Please design the shaft that drives the last gear of a robot's main gearbox. Measure z from the back of the first bearing.

Two bearings of 15 mm bore and 11.75 width sit at z = 0–11.75 and 58.25–70; in one shaft of the three, the first is 13 mm wide and starts at −1.25. A wheel is pressed on at z = 14–30: bore 25.00, outside Ø96, keyway 5 wide for a 5 × 5 × 12 key. The shaft drives a 110-tooth gear of module 2 at z = 32–56, on a fixed centre distance of 127 mm, with 0.03 mm of play shared by both gears.

The shaft carries 62 N m steadily and 124 N m in an emergency stop, both ways, in oil. Tooth flanks cannot be ground after hardening. Three go into each robot, so 3,000 a year.

A centre distance of 127 mm at module 2 leaves 17 teeth for this pinion. I cut it in one piece with the shaft, from 16MnCr5: turned, hobbed and carburised, then held by its pitch line while journals and wheel seat are ground. That takes out run-out from hardening without touching the flanks.

The teeth run from z = 31 to 57, 1 mm past the gear at each end. A Ø28.5 neck, 1 mm long, is the wheel's shoulder; it lies below the 29 mm root, so the hob clears it.

The key's short flank could not carry 124 N m. The seat is therefore Ø25.04, and the 0.04 mm press holds about 220 N m at a friction of 0.10; the key is a backup. Counting only the 22 mm left under the keyseat, torsion is about 60 MPa. Ø20 shoulders locate the bearing cones.

The model, in build123d:

```python
"""Second shaft. The back of the first bearing, z = 0 in the brief, is at z = -47 here; both count the same way."""

from collections import namedtuple
from math import acos, atan2, cos, hypot, pi, radians, sin, tan
from build123d import *

DRAFT = 1.5
LEAD_IN = 0.5  # chamfer on seats, spigots and shaft ends
PRESS = 0.04
DRILL_POINT, JIG_POINT = 140, 118
COARSE = {3: 0.5, 4: 0.7, 5: 0.8, 6: 1, 8: 1.25, 10: 1.5, 12: 1.75, 16: 2}
WAYS = {"+X": (1, 0, 0), "-X": (-1, 0, 0), "+Y": (0, 1, 0), "-Y": (0, -1, 0), "+Z": (0, 0, 1), "-Z": (0, 0, -1)}
CENTRE = [(0, 0)]
Cut = namedtuple("Cut", "kind way level spots d depth pitch width", defaults=(CENTRE, 0, 0, None, 0))
Turned = namedtuple("Turned", "start outside inside nose", defaults=((), None))
MATCHED_PLAY = 0.015
Teeth = namedtuple("Teeth", "module count start end play", defaults=(MATCHED_PLAY,))


def ring_grip(d):
    """What a k5 or m5 journal or a P7 seat of this size grips its bearing by."""
    return max(0.01, round(0.003 * d ** 0.5, 3))


def journal_of(bearing):
    return round(bearing[0] + ring_grip(bearing[0]), 3)


def tip(teeth):
    return teeth.module * (teeth.count + 2)


SECOND_PINION = Teeth(2, 17, -16, 10)
SECOND_TEETH = Teeth(1.25, 75, -33, -17)
TRAIN_BEARING = (15, 35, 11.75)
TRAIN_LOW = -47
TRAIN_HIGH = 23
JOURNAL_LOW, JOURNAL_HIGH = TRAIN_LOW + TRAIN_BEARING[2], TRAIN_HIGH - TRAIN_BEARING[2]
TRAIN_JOURNAL = journal_of(TRAIN_BEARING)
SECOND_SEAT = 25
KEY = 5
KEY_LENGTH = 12
KEY_SUNK = 3
SECOND_SHAFT = Turned(TRAIN_LOW, [(TRAIN_JOURNAL, JOURNAL_LOW), (20, SECOND_TEETH.start), (SECOND_SEAT + PRESS, SECOND_TEETH.end), (28.5, SECOND_PINION.start),
                                  (tip(SECOND_PINION), SECOND_PINION.end), (20, JOURNAL_HIGH), (TRAIN_JOURNAL, TRAIN_HIGH)])


def key_seat(d, start, end):
    middle, half = (start + end) / 2, (KEY_LENGTH - KEY) / 2
    return Cut("slot", "+X", d / 2, [(0, middle - half), (0, middle + half)], KEY, KEY_SUNK)


SECOND_KEY = key_seat(SECOND_SEAT, SECOND_TEETH.start, SECOND_TEETH.end)


def point(way, level, spot):
    place = list(spot)
    place.insert("XYZ".index(way[1]), level)
    return tuple(place)


def mouths(way, level, spots):
    """A place at each spot, with z pointing out of the metal."""
    return [Plane(point(way, level, spot), z_dir=WAYS[way]).location for spot in spots]


def pilot(cut):
    """Diameter and depth of the hole that is drilled for a feature."""
    if cut.kind == "tap":
        pitch = cut.pitch or COARSE[cut.d]
        return round(cut.d - pitch + 0.01, 1), cut.depth + 2 * pitch
    if cut.kind == "ream":
        return (round(cut.d - 0.2, 1) if cut.d < 13 else round(2 * cut.d - 0.8) / 2), cut.depth + 1
    return cut.d, cut.depth


def spun(profile, plane=Plane.XY):
    """The solid that a profile of (radius, height) sweeps about the plane's normal."""
    return plane * Solid.revolve(Face(Wire.make_polygon([(r, 0, z) for r, z in profile])), 360, Axis.Z)


def cutters(cut):
    r, depth = cut.d / 2, cut.depth
    if cut.kind == "face":
        return []
    if cut.kind == "slot":
        a, b = (Vector(point(cut.way, cut.level, spot)) for spot in cut.spots)
        floor = Plane(a, x_dir=b - a, z_dir=WAYS[cut.way]).offset(-depth)
        return [pad(floor, [(0, 0, r), ((b - a).length, 0, r)], depth + 0.1, 0)]
    if cut.kind == "ring":
        inner, outer = r - cut.width / 2, r + cut.width / 2
        return [mouth * spun([(inner, 0), (outer, 0), (outer, -depth), (inner, -depth)]) for mouth in mouths(cut.way, cut.level, cut.spots)]
    profile = [(0, 0), (r + LEAD_IN, 0), (r, -LEAD_IN), (r, -depth)] if cut.kind in ("seat", "ream") else [(0, 0), (r, 0), (r, -depth)]
    if cut.kind in ("seat", "pocket", "groove"):
        profile.append((0, -depth))
    elif cut.kind == "dimple":
        profile.append((0, -depth - r / tan(radians(JIG_POINT / 2))))
    else:
        d, deep = pilot(cut)
        profile += [(d / 2, -depth), (d / 2, -deep)] * (cut.kind != "drill") + [(0, -deep - d / 2 / tan(radians(DRILL_POINT / 2)))]
    tool = spun(profile)
    return [mouth * tool for mouth in mouths(cut.way, cut.level, cut.spots)]


def machine(*cuts):
    for cut in cuts:
        if cut.kind != "face":
            add(cutters(cut), mode=Mode.SUBTRACT)


def hull(circles):
    """The face inside a band round circles (x, y, radius) that are listed anticlockwise."""
    if len(circles) == 1:
        return Pos(*circles[0][:2]) * Face(Wire.make_circle(circles[0][2]))
    pairs = list(zip(circles, circles[1:] + circles[:1]))
    normals = [atan2(b[1] - a[1], b[0] - a[0]) - acos((a[2] - b[2]) / hypot(b[0] - a[0], b[1] - a[1])) for a, b in pairs]
    rim = lambda c, t: (c[0] + c[2] * cos(t), c[1] + c[2] * sin(t))
    edges = []
    for (a, b), before, after in zip(pairs, normals[-1:] + normals, normals):
        middle = before + (after - before) % (2 * pi) / 2
        edges += [Edge.make_three_point_arc(rim(a, before), rim(a, middle), rim(a, after)), Edge.make_line(rim(a, after), rim(b, after))]
    return Face(Wire(edges))


def pad(plane, circles, height, draft=DRAFT, edge=0):
    """A boss that rises from the plane (or sinks, if the height is negative), with draft and a rounded far edge."""
    way = plane.z_dir * height
    with BuildPart() as boss:
        face = plane * hull(circles)
        extrude(face if height > 0 else -face, amount=abs(height), taper=draft)
        if edge:
            fillet(boss.faces().sort_by(Axis(plane.origin, way))[-1].edges(), edge)
    return boss.part


def contour(start, steps, inside=False):
    """(radius, z) along the steps of a turned piece, with a lead-in at each edge that stands out."""
    out, points = -1 if inside else 1, []
    for k, (d, end) in enumerate(steps):
        r, ends = d / 2, []
        for other, z, way in ((k - 1, start, 1), (k + 1, end, -1)):
            rise = out * (r - steps[other][0] / 2) if 0 <= other < len(steps) else r
            size = LEAD_IN if r and (rise == r or rise > (10 if inside else 0.95)) else 0
            ends += [(r - out * size, z), (r, z + way * size)][::way] if size else [(r, z)]
        points, start = points + ends, end
    return points


def profiles(shape):
    outside, inside = contour(shape.start, shape.outside), contour(shape.start, shape.inside or [(0, shape.outside[-1][1])], True)
    if shape.nose:
        (d, slope), r = shape.nose, outside[1][0]
        outside[:2] = (d / 2, shape.start), (r, round(shape.start + (r - d / 2) / tan(radians(slope)), 1))
    return outside, inside


def turn(shape, *grooves):
    outside, inside = profiles(shape)
    add(spun(outside + inside[::-1]))
    for d, start, end in grooves:
        add(spun([(d / 2, start), (d / 2 + 4, start), (d / 2 + 4, end), (d / 2, end)]), mode=Mode.SUBTRACT)


def half_tooth(module, count, r, backlash):
    """Half the angle that a 20 degree involute tooth covers at a radius."""
    involute = lambda angle: tan(angle) - angle
    base = module * count / 2 * cos(radians(20))
    return (pi / 2 - backlash / module) / count + involute(radians(20)) - involute(acos(min(base / r, 1)))


def hob(teeth):
    m, count = teeth.module, teeth.count
    root, top = m * (count / 2 - 1.25), m * (count / 2 + 1.1)
    foot = max(root, m * count / 2 * cos(radians(20)))
    radii = foot, (foot + top) / 2, top
    at = lambda r, k, side: (r * cos(turned := 2 * pi * k / count + side * half_tooth(m, count, r, teeth.play)), r * sin(turned), teeth.start)
    edges = []
    for k in range(count):
        for side in (-1, 1):
            edges.append(Edge.make_three_point_arc(*(at(r, k, side) for r in radii)))
            if foot > root:
                edges.append(Edge.make_line(at(root, k, side), at(foot, k, side)))
        edges += [Edge.make_line(at(top, k, -1), at(top, k, 1)), Edge.make_line(at(root, k, 1), at(root, k + 1, -1))]
    gaps = Face(Wire.make_circle(top + m, Plane.XY.offset(teeth.start)), [Wire(edges)])
    extrude(gaps, amount=teeth.end - teeth.start, dir=(0, 0, 1), mode=Mode.SUBTRACT)


with BuildPart() as shaft:
    turn(SECOND_SHAFT)
    machine(SECOND_KEY)
    hob(SECOND_PINION)

result = shaft.part
```
